The fan of a robot vacuum cleaner has an open ABS impeller with seven vanes that turns at 13,000 rpm, and this piece closes the vanes on their inlet side and turns with them. Take the fan's axis and the plane of the vanes' free edges as datum: the vanes reach from 16 mm radius to 27.1, the inlet deck lies from 2 to 4 mm in front of that plane with a 29.5 mm hole for the air, and the housing's wall comes as close as 29.5 mm to the axis. As little air as possible may leak back from the rim to the inlet, the piece must run true without adjustment, and we build 30,000 fans a year.

The shroud has to be joined to ABS vanes for good, so it is moulded in ABS too and welded on. At 13,000 rpm its rim sees a hoop stress of 1050 x 1361² x 0.0283² = 1.6 MPa, which a 1.2 mm plate takes easily.

Round the plate stands a rim 0.6 mm high. It fits over the vanes' tips with between 0.1 and 0.2 mm of play and centres the shroud before welding, so no jig has to find the axis. Outside it measures 56.6 mm, which leaves 1.2 mm to the housing.

The air enters through a 26 mm eye. Its collar reaches 3.5 mm forward, into the deck's hole, with a gap of 0.55 mm all round. Air that leaks back has to pass this ring of about 50 mm², a tenth of the eye. The eye's inner edge is bevelled by 0.8 mm, where the air turns outward.

The part in build123d (millimetres):

```python
"""Impeller shroud. Its rim centres it on the tips of the vanes, to which it is welded.

The fan's axis is z, which counts up from the floor under the robot: the vanes' free edges lie at z = 23, and the inlet is below them.
"""

from build123d import *

THIN = 2
IMPELLER_D = 56
EYE_D = 26
Z_FAN_DECK = 19
Z_SHROUD = Z_FAN_DECK + THIN + 2

r, eye = IMPELLER_D / 2, EYE_D / 2
with BuildPart() as shroud:
    with BuildSketch(Plane.XZ):
        Polygon((eye, Z_FAN_DECK + 0.5), (eye + 1.2, Z_FAN_DECK + 0.5), (eye + 1.25, Z_SHROUD - 1.2), (r + 0.3, Z_SHROUD - 1.2), (r + 0.3, Z_SHROUD + 0.6),
                (r - 0.7, Z_SHROUD + 0.6), (r - 0.8, Z_SHROUD), (eye + 0.8, Z_SHROUD), (eye + 0.05, Z_SHROUD - 0.8), align=None)
    revolve(axis=Axis.Z)

result = shroud.part
```
